- The face of a small soccer robot: covers three cameras and gives it a friendly look. Five a year, no moulds.
- Datum: neck axis on the head plate; ahead and up are positive.
- Foam head behind, 116 wide and 94 high. The face meets it 9 ahead, within an outline that has a chin of 28 radius centred 24 up, and sides rising at 48 degrees.
- Nose lens: front at 87 ahead, 44 up, looking 45 degrees down with a 140 degree view. It is 24 across for the first 3.5 mm, 22 to 8 mm deep, then 14. It is screwed in from outside.
- Side lenses: 12 across, fronts 42 out, 52 ahead, 60 up, looking 40 degrees outward with a 95 degree view.
- Toy eyes: 17 across, flat backs 27.5 out, 73 ahead, 71 up, turned 16 degrees outward.
- The robot falls on its face; the cameras must stay reachable.

A face with double curvature and no mould points to printing. Resin gives a smooth skin that takes paint, and it holds the lens openings closely.

The shell is 1.8 mm thick and continues the foam head's surface, drawn out in the middle to a snout that surrounds the nose lens. In the snout it thickens, to about 5 mm above the lens. It ends on the foam's outline, so it can be stuck on and peeled off to reach the cameras.

The nose opening is stepped like the lens: 25, 23 and 15 mm across, about 0.5 mm clear all round. The lens is screwed in after the face is on and comes out before the face is peeled off, and the shell doesn't press on it. It does stand proud, so it may land first in a fall. The side holes are 26 mm, 7 mm wider all round than each lens, to leave its view free. The skin's outer face lies ahead of the lens, most of all above it toward the eye: up to 6.1 mm at the edge of a wide enough hole. So light at 47.5 degrees to the lens's edge needs 12 + 2 x 6.1 x tan 47.5° = 25.3 mm. A 14 mm hole would clear the lens itself, but is 11.3 mm too small for its view. At 26 mm there is still 6 mm of skin between hole and eye.

Under each eye the skin is raised to a flat boss 16 mm across, just smaller than the eye, which hides its edge.

CAD program (build123d, mm):

```python
"""Face mask. The origin is the neck axis on the head plate; ahead is -y, up is +z."""

import functools
import math
from bisect import bisect
from itertools import accumulate
from build123d import *

SIDES = {"right": -1, "left": 1}


def polar(r, angle, centre=(0, 0)):
    return (centre[0] + r * math.cos(math.radians(angle)), centre[1] + r * math.sin(math.radians(angle)))


HEAD_ROWS = [(0, 47, -52, 42, 3.3, 3.4), (14, 53, -61, 50, 3, 3.6), (38, 56, -70, 55, 2.5, 3.7), (64, 58, -75, 56, 2.2, 3.7), (80, 56, -77, 48, 2.5, 3.2), (94, 52, -76, 35, 2.6, 2.7)]
SNOUT, SNOUT_HALF = [(0, 0), (18, 0), (30, 2), (38, 6), (47, 13), (55, 17), (62, 14), (70, 7), (82, 0), (96, 0)], 27     # height, how far it stands out
HEAD_SEAM, HEAD_EDGE, HEAD_SLOPE, MASK_WALL = -10, 11, 1, 1.8
CHIN_R, CHIN_DROP, CHEEK_SLOPE = 28, 4, 48
NOSE_AT, NOSE_DIP = (0, -87, 44), 45
SIDE_LENS_AT, SIDE_LENS_TURN, SIDE_HOLE = (42, -52, 60), 40, 26     # the hole clears the lens's 95 degree view
EYE_AT = (27.5, -73, 71)
EYE_TURN = 16
EYE_D = 17
CAMERA_HOLDER = 10
FISHEYE, WIDE_LENS = 28, 4              # how far each lens stands out of its holder


def facing(y):
    """The plane at y, seen as (x, z); it extrudes toward the front."""
    return Plane.XZ.offset(-y)


def frame(origin, z, y):
    return Location(Plane(origin, Vector(y).cross(Vector(z)), z))


def discs(centres, d):
    with BuildSketch() as shape:
        with Locations(*centres):
            Circle(d / 2)
    return shape.sketch


def outline(points, r=0):
    with BuildSketch() as shape:
        Polygon(*points, align=None)
        if r:
            fillet(shape.vertices(), r)
    return shape.sketch


def mirrored(half):
    return [*half, *[(-u, v) for u, v in half[::-1] if u]]


NOSE_WAY = Vector(0, *polar(1, 180 + NOSE_DIP))
CAMERAS = {"middle": frame(Vector(NOSE_AT) - NOSE_WAY * (FISHEYE + CAMERA_HOLDER), NOSE_WAY, NOSE_WAY.cross(Vector(1, 0, 0)))}
for side, s in SIDES.items():
    way = Vector(*polar(1, s * SIDE_LENS_TURN - 90))
    CAMERAS[side] = frame(Vector(s * SIDE_LENS_AT[0], *SIDE_LENS_AT[1:]) - way * (WIDE_LENS + CAMERA_HOLDER), way, way.cross(Vector(0, 0, 1)))
EYES = [frame((s * EYE_AT[0], *EYE_AT[1:]), (*polar(1, s * EYE_TURN - 90), 0), (0, 0, 1)) for s in (-1, 1)]


def head_section(z, half, front, back, n_front, n_back, snout):
    """The head's outline at one height: two superellipses that meet on the seam, the front one drawn out to the snout."""
    edges = []
    for deep, power, out, count in ((front - HEAD_SEAM, n_front, snout, 22), (back - HEAD_SEAM, n_back, 0, 12)):
        turns = [k * math.pi / 400 for k in range(401)]
        fine = [Vector(half * math.copysign(abs(math.cos(t)) ** (2 / power), math.cos(t)), deep * (math.sin(t) ** (2 / power) if 0 < k < 400 else 0)) for k, t in enumerate(turns)]
        run = [0, *accumulate((b - a).length for a, b in zip(fine, fine[1:]))]
        spots = [(bisect(run, s := run[-1] * k / count) - 1, s) for k in range(1, count)]
        points = [fine[0], *(fine[i] + (fine[i + 1] - fine[i]) * ((s - run[i]) / (run[i + 1] - run[i])) for i, s in spots), fine[-1]]
        points = [p - Vector(0, out * max(1 - (p.X / SNOUT_HALF) ** 2, 0) ** 2) for p in points]
        ways = [Vector(0, math.copysign(run[-1] / count, way * deep), 0) for way in (1, -1)]
        edges.append(Edge.make_spline(points, ways, parameters=list(range(count + 1)), scale=False))
    return Pos(0, HEAD_SEAM, z) * Rot(HEAD_SLOPE * max(z / HEAD_ROWS[-1][0], 0) ** 3, 0, 0) * Wire(edges)


def row_at(rows, z):
    """The sizes at any height, on a smooth curve through the rows."""
    k = min(max(bisect([r[0] for r in rows], z) - 1, 0), len(rows) - 2)
    before, a, b, after = (rows[min(max(i, 0), len(rows) - 1)] for i in range(k - 1, k + 3))
    h = b[0] - a[0]
    t = (z - a[0]) / h
    return [(1 + 2 * t) * (1 - t) ** 2 * a[i] + t * (1 - t) ** 2 * h * (b[i] - before[i]) / (b[0] - before[0])
            + t * t * (3 - 2 * t) * b[i] + t * t * (t - 1) * h * (after[i] - a[i]) / (after[0] - a[0]) for i in range(1, len(a))]


@functools.cache
def head_skin(wall=0):
    """The head's outer body, or with wall the room inside it, which is open below."""
    crown = HEAD_ROWS[-1][0] - HEAD_EDGE
    rows = [(z - (z == 0 and wall > 0), wall) for z in range(0, crown - 2, 4)]
    rows += [(crown + (HEAD_EDGE - wall) * math.sin(math.radians(a)), HEAD_EDGE - (HEAD_EDGE - wall) * math.cos(math.radians(a))) for a in (5, 27, 47, 66, 84)]
    sections = []
    for z, inset in rows:
        half, front, back, *full = row_at(HEAD_ROWS, z)
        sections.append(head_section(z, half - inset, front + inset, back - inset, *full, row_at(SNOUT, z)[0] * (1 - wall / 8)))
    return Solid.make_loft(sections)


def face_shield():
    """What the mask covers, seen from the front: it narrows to the chin."""
    jaw = polar(CHIN_R, CHEEK_SLOPE - 90, (0, CHIN_R - CHIN_DROP))
    temple = polar(90, CHEEK_SLOPE, jaw)
    with BuildSketch() as shield:
        add(outline(mirrored([jaw, temple, (temple[0], 120)])))
        add(discs([(0, CHIN_R - CHIN_DROP)], 2 * CHIN_R))
    return shield.sketch


nose = Plane(CAMERAS["middle"] * Pos(0, 0, FISHEYE + CAMERA_HOLDER - 4))
down, up = (Align.CENTER, Align.CENTER, Align.MAX), (Align.CENTER, Align.CENTER, Align.MIN)
with BuildPart() as mask:
    add(head_skin())
    with Locations(*EYES):
        Cylinder(EYE_D / 2 - 0.5, 6, align=down)
        Cylinder(EYE_D / 2 + 0.2, 10, align=up, mode=Mode.SUBTRACT)
    add(head_skin(MASK_WALL), mode=Mode.SUBTRACT)
    with BuildSketch(facing(HEAD_SEAM + 1)):
        add(face_shield())
    extrude(amount=100, mode=Mode.INTERSECT)
    with Locations(nose):
        Cylinder(12.5, 10, align=up, mode=Mode.SUBTRACT)
        Cylinder(11.5, 4.5, align=down, mode=Mode.SUBTRACT)
        Cylinder(7.5, 20, align=down, mode=Mode.SUBTRACT)
    with Locations(*[CAMERAS[side] * Pos(0, 0, CAMERA_HOLDER) for side in SIDES]):
        Cylinder(SIDE_HOLE / 2, 20, align=up, mode=Mode.SUBTRACT)

result = mask.part
```
